- Carries a satellite antenna above a drone's front arm stub. 4,000 are needed each year.
- Datum: the axis of the stub, a level tube of 50 mm outside diameter.
- A clamp half grips the stub from below and is pegged against turning. Two vertical M4 bolts join it to the mast, 33 mm to either side of the axis.
- The antenna is 24 mm wide and 43 mm high, weighs 25 g, and has an M10 × 1 stud 11 mm long with a thin nut.
- Its base must be at least 100 mm above the axis, to see over the nose.
- Its 3 mm lead enters the stub through a hole on top, right under the antenna.
- A careless hand may push the antenna's top sideways with 50 N.
- Rain, sun and farm chemicals.

The lead has to get from the antenna to the stub without being exposed, so the mast is a hollow tube that opens into its own saddle. One moulding in glass-filled nylon gives tube, saddle and bolt ears together.

The top is 112 mm above the stub's axis. Its roof is 4.5 mm thick, which leaves 6.5 mm of the stud for the nut; the nut goes up through the open bore, still over 26 mm wide there. The tube's wall is about 2.5 mm. A 50 N push bends its foot with 6.3 N m, only about 4 MPa, so stiffness and an even wall decide the size.

The saddle stops 0.5 mm short of the stub's middle, so the bolts pull it on to the tube before the halves can meet. Inside corners have 1.25 mm radii. The stud's hole is drilled.

The part in CadQuery (millimetres):

```python
"""Mast."""

from math import hypot, radians, tan
import cadquery as cq

DRAFT = 1
COVE = 1.25
SPLIT = 0.5  # each clamp half ends this far from the tube's middle
STUB_D = 50
MAST_D = 32
MAST_TOP = 112
MAST_EAR = 33
MAST_ROOF = 4.5


def lean(depth, angle=DRAFT):
    return abs(depth) * tan(radians(angle))


def cone(d, start, end, draft=0):
    r = d / 2 - lean(end - start, draft)
    profile = [(0, start), (d / 2, start), (r, end), (0, end)]
    return cq.Workplane("XZ").polyline(profile).close().revolve(360, (0, 0), (0, 1))


def along_x(d):
    return cq.Workplane("YZ").workplane(offset=-MAST_D).circle(d / 2).extrude(2 * MAST_D)


def inside_corner(edge):
    """Whether the edge is where two faces meet in a notch."""
    x, y, z = edge.positionAt(0.5).toTuple()
    on_ring = abs(hypot(y, z) - (STUB_D + 7) / 2) < 0.01 and abs(x) < MAST_D / 2 + 1 and z > SPLIT + 0.1
    under_roof = abs(z - (MAST_TOP - MAST_ROOF)) < 0.01
    return on_ring or under_roof


def saddle():
    """Half a ring round the stub, with two ears."""
    base = cq.Workplane("XY").workplane(offset=SPLIT)
    foot = base.rect(MAST_D + 4, 2 * MAST_EAR + 12).extrude(STUB_D - SPLIT, taper=DRAFT)
    ears = (
        base.sketch()
        .rect(14, 2 * MAST_EAR + 12)
        .vertices()
        .fillet(5)
        .finalize()
        .extrude(5 - SPLIT, taper=2)
    )
    part = along_x(STUB_D + 7).intersect(foot).union(ears).cut(along_x(STUB_D))
    for y in (MAST_EAR, -MAST_EAR):
        part = part.cut(cone(4.7, 0, 6, DRAFT).translate((0, y, 0)))
    return part


def mast_moulding():
    mast = cone(MAST_D + 1.5, 15, MAST_TOP, 0.6).faces(">Z").edges().chamfer(2)
    part = (
        saddle()
        .union(mast)
        .cut(along_x(STUB_D))
        .cut(cone(MAST_D - 3.5, 15, MAST_TOP - MAST_ROOF, 0.6))
    )
    return part.edges().filter(inside_corner).fillet(COVE)


result = (
    mast_moulding()
    .faces(">Z")
    .workplane(origin=(0, 0, MAST_TOP))
    .hole(10.5, MAST_ROOF + 1)
)
```
